A hot 2 kg iron needs a place to lie behind the heel of an ironing board, without sliding off endwise or sideways.

The rest is carried by an upright steel plate. Its outer face is x = 0, it is 278 mm wide, and it reaches from z = −12 to −36, where z = 0 is the deck's underside. Rivet heads, 7 mm across and 2.4 mm high, stand on that face at y = 0 and ±108 (z = −20) and at y = ±54 (z = −29).

The board's padded rim overhangs the plate. It hangs down to z = −16 and reaches x = 39 in the middle and 29 near y = ±133. The cover's hem, 3.5 mm thick, must slip in and out beneath it. The ironing surface is at z = 4. Make 150,000 a year.

Heat and the long reach from the plate call for steel, and open wire is the least of it. One 5 mm S355 wire, shaped on a CNC bender, makes all three loops. It is welded to the plate and then chromed.

The loops are 54 mm wide at 108 mm pitch, so their upright ends pass between the rivets. From there the wires dip under the rim and climb outward at 15.5°. The two outermost end higher, so they climb at 18° to keep about 7 mm under the rim for the hem.

Each loop's end turns up a further 30° and stops the iron. The side loops are raised 7 mm and lean inward by 23°, which makes a cradle.

With the iron's 20 N at the end of one loop, 20 × 179 / 2 / 12.3 mm³ = 146 MPa, well under 355. Bends have a 5.5 mm inside radius, just over the wire's diameter.

The model, in CadQuery:

```python
"""Iron rest. Here x = 0 is the wire's axis where it lies on the plate, 2.5 mm out from the plate's outer face; z = 0 is the deck's underside."""

from math import cos, radians, sin, tan
import cadquery as cq


def sind(angle):
    return sin(radians(angle))


def cosd(angle):
    return cos(radians(angle))


def tand(angle):
    return tan(radians(angle))


HEIGHT = 880
CLOTH, PAD_T = 0.5, 3
DECK_T = 0.5
DECK_Z = HEIGHT - CLOTH - PAD_T - DECK_T  # the deck's underside
RAIL_TO = 380
HEEL_T = 1.2
REST_D, REST_BEND_R, REST_SLOPE, REST_KINK = 5, 8, 15.5, (537, 0, 873)
LOOP_R, LOOP_RISE, LOOP_STRAIGHT = 27, 30, 14
LOOP_PITCH, LOOP_LIFT, LOOP_LEAN = 108, 7, 23
REST_EDGE_SLOPE = 18  # the two outermost wires dip further under the rim, where the cover's corded hem must pass
REST_PLATE_T = 3
REST_PLATE_DROP, REST_BRIDGE_DROP = 12, 9
REST_PLATE_X = RAIL_TO + HEEL_T
REST_AT = cq.Vector(REST_PLATE_X + REST_PLATE_T + REST_D / 2, 0, DECK_Z)


def place(loc, point):
    return cq.Vector(*(loc * cq.Location(point)).toTuple()[0])


def rest_path():
    """One wire: three loops with upturned ends, linked by upright bridges under the heel."""
    slope = cq.Location(cq.Vector(*REST_KINK) - REST_AT, cq.Vector(0, 1, 0), -REST_SLOPE)
    rise = cq.Vector(cosd(LOOP_RISE), 0, sind(LOOP_RISE))
    strands, crowns = [], []
    for side in (-1, 0, 1):
        loop = slope * cq.Location(
            cq.Vector(0, side * LOOP_PITCH, abs(side) * LOOP_LIFT), cq.Vector(1, 0, 0), side * LOOP_LEAN
        )
        crowns.append(place(loop, rise * (LOOP_STRAIGHT + LOOP_R)))
        for edge in (-1, 1):
            kink, end = (place(loop, cq.Vector(0, edge * LOOP_R, 0) + rise * run) for run in (0, LOOP_STRAIGHT))
            knee = kink - cq.Vector(1, 0, tand(REST_EDGE_SLOPE if edge == side else REST_SLOPE)) * kink.x
            top = cq.Vector(0, knee.y, -REST_PLATE_DROP if edge == side else -REST_BRIDGE_DROP)
            strands.append([end, kink, knee, top][::edge])
    runs = [strands[0], strands[1] + strands[2], strands[3] + strands[4], strands[5]]
    edges = cq.Wire.makePolygon(runs[0]).fillet(REST_BEND_R).Edges()
    for before, crown, run in zip(runs, crowns, runs[1:]):
        edges.append(cq.Edge.makeThreePointArc(before[-1], crown, run[0]))
        edges.extend(cq.Wire.makePolygon(run).fillet(REST_BEND_R).Edges())
    return cq.Wire.assembleEdges(edges)


path = rest_path()

result = (
    cq.Workplane(cq.Plane(origin=path.startPoint(), normal=path.tangentAt(0)))
    .circle(REST_D / 2)
    .sweep(path, transition="transformed")
)
```
